A drone's arm hangs down for transport, and this moving half of its joint carries the outer tube with motor and propeller. Take the tube's axis at the joint face as datum, x outward and z up: the 28 mm tube begins at x = 8 behind a 20.9 mm cable grommet, and a shoulder screw, 6 mm by 25 mm long, crosses at z = -17 through a fixed knuckle 10 mm wide and 6 mm in radius. A hook 6 mm thick, which may arrive 0.75 mm aside, catches a 4 mm pin at x = 20, z = 25.5; after 90° of folding the part must land on a 3 mm rubber pad, 10 mm wide, that the fixed half holds 21 mm from the hinge on a 45° slope. The motor lifts with 128 N at x = 465, in all weathers, and 480 are needed a year.

In flight the upper faces press together and the hinge is pulled with 60 N m over 35 mm, about 1.7 kN. Two knuckles straddle the fixed one, each 7.3 mm wide. Half the pull on 6 × 7.3 mm is 19 MPa of bearing, so the screw can run directly in 7075-T6. Over the knuckles it measures 24.8 mm, which leaves the 25 mm shoulder 0.2 mm of play, and notches outside make room for head and nut.

The catch pin sits in two ears 9 mm apart. That leaves 1.5 mm either side of the hook, twice its error, so the arm latches even when raised a little crookedly.

A lug slants down at 45° under the tube and meets the rubber face to face at 90°.

The tube is bonded into 30 mm of 28.1 mm bore and set by an M4 screw from the side. All of it is milled from one block, since hinge, face and catch must agree for the latch to close without play.

The model, in FreeCAD:

```python
"""Outer sleeve. Its ears stand 1.5 mm off each side of the hook, twice what the lever can yaw."""

import math
import FreeCAD as App
import Part
from FreeCAD import Vector

BOND = 0.1  # a bonded socket is so much wider than its tube
LEAD_IN = 0.5
TUBE_D = 28
SEAL_T = 3
FOLD_LEN, FOLD_D, FOLD_LIP, FOLD_WAY = 38, 35, 8, 21
FOLD_DECK = 18.5
FOLD_FLAT = 18.5
FOLD_SCREW = 22
HINGE_Z = -17
HINGE_D = 6
KNUCKLE, KNUCKLE_ROOM, KNUCKLE_MID, KNUCKLE_OUT = 6, 7, 5, 12.4
LUG_TIP = 30.5
EAR_HALF = 8
EAR_R = 4.5
CATCH_SLOT = 9
LATCH_PIN_D = 4
CATCH_AT = (20, 25.5)
FOLD_ANGLE = 90
X = Vector(1, 0, 0)
Y = Vector(0, 1, 0)


def sin(degrees):
    return math.sin(math.radians(degrees))


def cos(degrees):
    return math.cos(math.radians(degrees))


def turned(x, y, degrees):
    return (x * cos(degrees) - y * sin(degrees), x * sin(degrees) + y * cos(degrees))


def line(a, b):
    return Part.LineSegment(a, b).toShape()


def arc(a, middle, b):
    return Part.Arc(a, middle, b).toShape()


def outline(points):
    """A polygon in x and z; a third number rounds that corner."""
    corners = [Vector(p[0], 0, p[1]) for p in points]
    bends = []
    for i, corner in enumerate(corners):
        if len(points[i]) < 3:
            bends.append((corner, None, corner))
            continue
        radius = points[i][2]
        back = (corners[i - 1] - corner).normalize()
        ahead = (corners[(i + 1) % len(corners)] - corner).normalize()
        half = back.getAngle(ahead) / 2
        reach = radius / math.tan(half)
        middle = (back + ahead).normalize() * (radius / math.sin(half) - radius)
        bends.append((corner + back * reach, corner + middle, corner + ahead * reach))
    edges = []
    for i, (start, middle, end) in enumerate(bends):
        edges.append(line(bends[i - 1][2], start))
        if middle:
            edges.append(arc(start, middle, end))
    return Part.Face(Part.Wire(edges))


def prism(face, start, end):
    """A side view, extruded from y = start to y = end."""
    return face.translated(Y * start).extrude(Y * (end - start))


def hole(part, at, way, d, depth, lead_in=0):
    part = part.cut(Part.makeCylinder(d / 2, depth, at, way))
    if lead_in:
        part = part.cut(Part.makeCone(d / 2 + lead_in, d / 2, lead_in, at, way))
    return part


def on_lug(way, r):
    """x and z on a stop lug's face, r from the hinge."""
    x, z = turned(r, SEAL_T / 2, -FOLD_ANGLE / 2)
    return way * x, HINGE_Z + z


def fillet_points(half, up, radius):
    """Start, middle and end of the fillet from the sleeve's round to a wall at y = half."""
    reach = FOLD_D / 2 + radius
    centre = Vector(0, half + radius, up * math.sqrt(reach**2 - (half + radius) ** 2))
    start = centre * (FOLD_D / 2 / reach)
    end = Vector(0, half, centre.z)
    middle = centre + (start + end - centre * 2).normalize() * radius
    return start, middle, end


def fold_section(top, bottom):
    """The sleeve's section in y and z."""
    def opposite(points):
        return [Vector(0, -p.y, p.z) for p in points]

    ear = fillet_points(EAR_HALF, 1, 5)
    fin = fillet_points(KNUCKLE_MID, -1, 5)
    ear_left, fin_left = opposite(ear), opposite(fin)
    ear_top = [Vector(0, EAR_HALF, top), Vector(0, -EAR_HALF, top)]
    fin_tip = [Vector(0, -KNUCKLE_MID, bottom), Vector(0, KNUCKLE_MID, bottom)]
    rib_y, rib_z = turned(FOLD_D / 2, 0, 30)
    rib = [Vector(0, rib_y, -rib_z), Vector(0, FOLD_FLAT, -4), Vector(0, FOLD_FLAT, 4), Vector(0, rib_y, rib_z)]

    def round_to(a, b):
        return arc(a, (a + b).normalize() * (FOLD_D / 2), b)

    return Part.Face(Part.Wire([
        round_to(rib[3], ear[0]),
        arc(*ear),
        line(ear[2], ear_top[0]),
        line(*ear_top),
        line(ear_top[1], ear_left[2]),
        arc(*ear_left[::-1]),
        arc(ear_left[0], Vector(0, -FOLD_D / 2, 0), fin_left[0]),
        arc(*fin_left),
        line(fin_left[2], fin_tip[0]),  # the fin that the lug is cut from
        line(*fin_tip),
        line(fin_tip[1], fin[2]),
        arc(*fin[::-1]),
        round_to(fin[0], rib[0]),
        line(rib[0], rib[1]),  # a rib for the locating screw's thread
        line(rib[1], rib[2]),
        line(rib[2], rib[3]),
    ]))


def fold_sleeve(way, pin_at, slot):
    """What both halves of a fold have. The joint face is x = 0; the sleeve runs toward way (1 outward, -1 inward)."""
    x, z = pin_at
    tip = on_lug(way, LUG_TIP)
    section = fold_section(z + EAR_R, tip[1])
    heel = HINGE_Z - KNUCKLE
    side = [(0, FOLD_DECK), (0, heel), (on_lug(way, 10)[0], heel, 3.5), (*tip, 1.5), (tip[0] + way * 6, -FOLD_FLAT, 3.5), (way * FOLD_LEN, -FOLD_FLAT), (way * FOLD_LEN, FOLD_DECK)]
    ear = [(x - EAR_R, FOLD_DECK), (x - EAR_R, z + EAR_R, EAR_R - 0.5), (x + EAR_R, z + EAR_R, EAR_R - 0.5), (x + EAR_R, FOLD_DECK)]
    sleeve = section.extrude(X * (way * FOLD_LEN))
    sleeve = sleeve.common(prism(outline(side), -FOLD_D, FOLD_D))
    sleeve = sleeve.fuse(prism(outline(ear), slot / 2, EAR_HALF))
    sleeve = sleeve.fuse(prism(outline(ear), -EAR_HALF, -slot / 2))
    return sleeve.removeSplitter()


def fold_bores(part, way):
    part = hole(part, Vector(way * FOLD_LEN, 0, 0), X * -way, TUBE_D + BOND, FOLD_LEN - FOLD_LIP, LEAD_IN)
    part = hole(part, Vector(0, 0, 0), X * way, FOLD_WAY, FOLD_LEN)
    return hole(part, Vector(way * FOLD_SCREW, FOLD_D, 0), Y * -1, 4, FOLD_D)


def knuckle(way):
    """Side view of a hinge knuckle that stands out from its sleeve's face."""
    top, heel, nose, root = HINGE_Z + KNUCKLE, HINGE_Z - KNUCKLE, -way * KNUCKLE, way * KNUCKLE_ROOM
    return outline([(root, top), (nose, top, KNUCKLE - 0.5), (nose, heel, KNUCKLE - 0.5), (root, heel)])


def hinge_notches(part, way, half):
    """Room beside a hinge that is so wide: for the other sleeve's knuckles, or for the screw's head and nut."""
    top = HINGE_Z + KNUCKLE_ROOM
    notch = outline([(way * KNUCKLE_ROOM, -FOLD_D), (way * KNUCKLE_ROOM, top, 3.5), (-way, top), (-way, -FOLD_D)])
    part = part.cut(prism(notch, half, FOLD_D))
    return part.cut(prism(notch, -FOLD_D, -half))


gap = KNUCKLE_MID + 0.1
piece = fold_sleeve(1, CATCH_AT, CATCH_SLOT)
piece = hinge_notches(piece, 1, KNUCKLE_OUT)
piece = piece.fuse(prism(knuckle(1), -KNUCKLE_OUT, KNUCKLE_OUT)).removeSplitter()
piece = piece.cut(Part.makeBox(2 * KNUCKLE_ROOM, 2 * gap, FOLD_D, Vector(-KNUCKLE_ROOM, -gap, -FOLD_D)))
piece = fold_bores(piece, 1)
piece = hole(piece, Vector(0, -FOLD_D, HINGE_Z), Y, HINGE_D, 2 * FOLD_D)
piece = hole(piece, Vector(CATCH_AT[0], -FOLD_D, CATCH_AT[1]), Y, LATCH_PIN_D, 2 * FOLD_D)

result = piece.removeSplitter()
Part.show(result)
```
